A terminal box with mains and 24 V wiring hangs on the back of a hydraulic power unit, where oil can drip on it. Design the seal between box and cover.

Measured from the middle of the opening, the box's rim is 360 x 160 mm outside. Its two long walls end in bare edges of 2 mm sheet. The two short walls end in flat lips, turned 20 mm inward. The cover is a shallow tray of 2 mm sheet, 364 x 164 mm inside, held by four M4 screws. They go into standoffs 7.1 mm across, at (±168, ±55) mm, which stop the cover 2 mm off the rim.

The seal must stay with the cover when an electrician takes it off. We make 200 boxes a year.

Four screws, 336 mm apart along the box, can't press hard on a 2 mm cover without bowing it. The seal must therefore be soft: closed-cell nitrile sponge, which bears oil and soaks none up. It is 3 mm thick, so the standoffs stop the cover when it is squeezed by a third.

The frame is 362 x 162 mm outside, 1 mm clear of the cover's walls all round. Its window is 320 x 140 mm. That makes the short sides 21 mm wide, to lie over the lips, and the long sides 11 mm. A bare edge sinks into these with 1 mm of sponge outside it and 8 mm inside, so a cover that sits slightly off still seals. Four 8 mm holes let the standoffs through.

The sponge has an adhesive back and sticks in the cover. It is cut with window and holes in one stroke, on a steel-rule die.

CAD program (CadQuery, mm):

```python
"""Box gasket. At its free thickness. It sticks in the cover, and the box's edges sink into it."""

import cadquery as cq

GASKET_T = 3
BOX = (360, 160, 80)
BOX_LIP = 20
BOX_COVER_SCREWS = [(x * (BOX[0] / 2 - 12), y * 55) for x in (-1, 1) for y in (-1, 1)]
BOX_GASKET_HOLE, BOX_GASKET, BOX_GASKET_WINDOW = 8, (BOX[0] + 2, BOX[1] + 2, 2), (BOX[0] - 2 * BOX_LIP, BOX[1] - 20, 5)


def rounded_plate(length, width, radius):
    return (
        cq.Workplane("XY")
        .rect(length, width)
        .extrude(GASKET_T)
        .edges("|Z")
        .fillet(radius)
    )


gasket = (
    rounded_plate(*BOX_GASKET)
    .cut(rounded_plate(*BOX_GASKET_WINDOW))
    .cut(
        cq.Workplane("XY")
        .pushPoints(BOX_COVER_SCREWS)
        .circle(BOX_GASKET_HOLE / 2)
        .extrude(GASKET_T)
    )
)

result = gasket
```
